- Job: carries one leg of a wearable robot, and a steering handle, from a hinge behind the wearer's hip.
- Datum: the hip joint's axis. All positions are forward, back, up or down from it.
- Hip joint: 82 mm drum, six M5 screws on a 71 mm circle, one straight ahead of the axis and one straight behind. A 6 mm key must reach the screw at its centre.
- Hinge frame: 48 mm high, 50 mm deep, centred 206 mm back and 37 mm down. Four M5 screws, 37 mm apart in height and 36 mm in depth.
- Handle block: four M6 screws, 58 and 86 mm forward, level with the axis and 20 mm below it.
- Small angle bracket: two M5 screws 72 mm back, 14 mm above and below the axis.
- Loads: a 6 kg leg hanging at the joint; 50 N in any direction at the grip, 172 mm forward.
- Indoors. Four a year.

Every neighbour bolts on flat, so this is a flat plate: 6 mm 6061-T6, laser cut with its clearance holes, the two threaded holes drilled and tapped, and its edges broken. Four a year justify no tooling.

The outline joins the interfaces by the shortest way. A round head of 43 mm radius backs the drum with 2 mm to spare. One arm runs forward to the handle, and another runs back and steps down to the hinge.

The hard case is a sideways push at the grip, which bends the plate flat. At the rear neck, about 52 mm wide, the lever is 347 mm. That gives 50 × 0.347 = 17 N m on 52 × 6² / 6 = 312 mm³, or 56 MPa. The hanging leg loads the plate on edge and hardly counts.

A 12 mm hole at the centre lets the key through to the joint's screw. The angle bracket's two holes are threaded M5, since the plate is thick enough for it.

The part in build123d (millimetres):

```python
"""Hip side plate: x points down from the hip joint's axis, y to the back."""

import math
from types import SimpleNamespace as Sizes
from build123d import *

CLEAR = {2.5: 2.9, 3: 3.4, 4: 4.5, 5: 5.5, 6: 6.6, 8: 9, 10: 11}
PROFILE = 40
BACK_Y, BACK_T = 181, 5
FRAME_Y = BACK_Y + BACK_T + PROFILE / 2
HIP_Z = 935
BAR_T = 6
DRUM_D = 82
DRUM_PCD = 71
CROSS_PIN = Sizes(d=8, length=50, thread=6, thread_l=11, head_d=13, head=5.5, seat=8.05)  # ISO 7379 shoulder screw, the hinge's pin: as long as the hinge frame is deep
KNUCKLE_Z = 898
FORK_HALF = 24
FORK_SCREWS = [(x, y) for x in (-18.5, 18.5) for y in (-18, 18)]
HANDLE_Y = -94
HANDLE_Z = 925
MOUNT_L = 44
ANGLE_Y = 48
ANGLE_SCREW = 14
MOUNT_SCREWS = [(x, y) for x in (-10, 10) for y in (-14, 14)]


def circle(d, count, start=0):
    return [polar(d / 2, start + 360 * k / count) for k in range(count)]


def polar(r, angle):
    return r * math.cos(math.radians(angle)), r * math.sin(math.radians(angle))


CUT = Mode.SUBTRACT


def outline(points):
    """A polygon; a third number rounds that corner."""
    with BuildSketch() as sketch:
        with BuildLine():
            Polyline(*[p[:2] for p in points], close=True)
        make_face()
        for p in points:
            if len(p) > 2 and p[2] > 0:
                fillet(sketch.vertices().sort_by_distance(p[:2])[0], p[2])
    return sketch.sketch


def keyhole(r, tail, blend=0):
    """A round head about the origin with a tail."""
    arm = outline(tail)
    with BuildSketch() as sketch:
        Circle(r)
        add(arm)
        if blend:
            fillet([v for v in sketch.vertices() if abs(math.hypot(v.X, v.Y) - r) < 1e-4 and abs(v.Y) > 1], blend)
    return sketch.sketch


def slab(sketch, z0, z1, plane=Plane.XY, mode=Mode.ADD):
    return extrude(plane.offset(z0) * sketch, z1 - z0, dir=plane.z_dir, mode=mode)


def rods(points, d, z0, z1, plane=Plane.XY, mode=Mode.ADD):
    with Locations(*[plane * Pos(u, v, (z0 + z1) / 2) for u, v in points]):
        Cylinder(d / 2, abs(z1 - z0), mode=mode)


def holes(points, d, z0, z1, plane=Plane.XY):
    rods(points, d, z0, z1, plane, CUT)


DRUM_BOLTS = circle(DRUM_PCD, 6, 30)
FORK_HOLES = [(HIP_Z - KNUCKLE_Z + x, FRAME_Y + y) for x, y in FORK_SCREWS]
MOUNT_HOLES = [(HIP_Z - HANDLE_Z + x, HANDLE_Y + MOUNT_L / 2 + y) for x, y in MOUNT_SCREWS]
ANGLE_HOLES = [(s * ANGLE_SCREW, ANGLE_Y + 24) for s in (-1, 1)]

back, drop, fork = FRAME_Y + CROSS_PIN.length / 2, HIP_Z - HANDLE_Z, HIP_Z - KNUCKLE_Z
low, high, bend = fork + FORK_HALF + 2, fork - FORK_HALF - 2, back - CROSS_PIN.length - 12
with BuildPart() as part:
    slab(keyhole(DRUM_D / 2 + 2, [(drop + 26, HANDLE_Y + 0.5, 4), (30, 0), (28, 90, 60), (low, bend, 40), (low, back, 6), (high, back, 6), (high, bend + 12, 40), (-28, 100, 40), (-28, 0),
                                  (drop - 26, HANDLE_Y + 0.5, 4)], 8), 0, BAR_T)
    holes(DRUM_BOLTS + FORK_HOLES, CLEAR[5], 0, BAR_T)
    holes([(0, 0)], 12, 0, BAR_T)
    holes(MOUNT_HOLES, CLEAR[6], 0, BAR_T)
    holes(ANGLE_HOLES, 5, 0, BAR_T)

result = part.part
```
